Between the wire of a 380 V motor winding and its earthed steel core each slot needs insulation, put in before the coils are wound. Taking the motor axis as datum, the slot lies between two teeth at ±15° whose flanks are 5.25 mm from their centre lines; its floor is two flats square to the teeth at 53.5 mm, its inner faces start at 43.2 mm on the flanks and lean 3° toward the axis on their way to the mouth, its corners have 0.5 mm radii, its mouth is 3 mm wide and the core is 60 mm long. A wedge will later press on the insulation beside the mouth, surface paths from wire to steel must be 3 mm or longer, the core reaches 110 °C, and 360,000 slots a year are to be lined.

Film takes the least room from the copper, so the liner is 0.25 mm polyester, cut from the roll and folded hot over a former of the slot's shape. PET suits 110 °C but leaves little margin for a hotter winding.

It is one unbroken strip, from one edge of the mouth round the floor to the other edge. A joint in the slot would open a path to the steel. The two ends lie as flaps behind the tooth tips, where the wedge can lap them.

The length is 66 mm, so a 3 mm cuff stands out of the core at each end and gives the surface path asked for. The film lies 0.03 mm off the steel. Its outer bend radius is 0.55 mm, just over the slot's 0.5 mm, so the folds seat without being pinched in the corners.

The model, in CadQuery:

```python
"""Slot liner. Origin on the motor's axis, in the middle of the stack; the slot lies along x."""

from math import cos, radians, sin, tan
import cadquery as cq

SHEET = 0.5
SHEETS = 120
STACK = SHEET * SHEETS
SLOTS = 12
TOOTH_W = 10.5
TIP_AT = 43.2
TIP_SLOPE = 18
YOKE_AT = 53.5
SLOT_MOUTH = 3
FILM_T, FILM_GAP, FILM_R, LINER_CUFF = 0.25, 0.03, 0.3, 3


def slope(angle):
    return tan(radians(angle))


def slot_side(inset, edge):
    """Tip, flank and yoke of the tooth at -y of a slot that lies along x, set in from the steel; tip and yoke end at edge from the slot's middle."""
    half, flank = 180 / SLOTS, TOOTH_W / 2 + inset
    c, s = cos(radians(half)), sin(radians(half))
    tip_x = TIP_AT + inset * slope(45 - TIP_SLOPE / 2)
    yoke_x = YOKE_AT - inset
    tip = (tip_x * c + flank * s, flank * c - tip_x * s)
    yoke = (yoke_x * c + flank * s, flank * c - yoke_x * s)
    return [
        (tip[0] + (edge + tip[1]) * slope(TIP_SLOPE - half), -edge),
        tip,
        yoke,
        (yoke[0] - (edge + yoke[1]) * slope(half), -edge),
    ]


def slot_core(inset, radius):
    """The slot's room, closed at the mouth, set in from the steel and with rounded corners."""
    side = slot_side(inset, 0)
    return (
        cq.Workplane("XY")
        .polyline([*side, *[(x, -y) for x, y in side[-2:0:-1]]])
        .close()
        .extrude(STACK / 2 + LINER_CUFF, both=True)
        .edges("|Z")
        .fillet(radius)
    )


# The mouth's edges are square to the film
mouth_x = slot_side(FILM_GAP + FILM_T / 2, SLOT_MOUTH / 2)[0][0]
reach = 2 * FILM_T
lean = reach * slope(TIP_SLOPE - 180 / SLOTS)
mouth = (
    cq.Workplane("XY")
    .polyline([
        (mouth_x - reach, -SLOT_MOUTH / 2 - lean),
        (mouth_x + reach, -SLOT_MOUTH / 2 + lean),
        (mouth_x + reach, SLOT_MOUTH / 2 - lean),
        (mouth_x - reach, SLOT_MOUTH / 2 + lean),
    ])
    .close()
    .extrude(STACK / 2 + LINER_CUFF + 1, both=True)
)

result = (
    slot_core(FILM_GAP, FILM_R + FILM_T)
    .cut(slot_core(FILM_GAP + FILM_T, FILM_R))
    .cut(mouth)
)
```
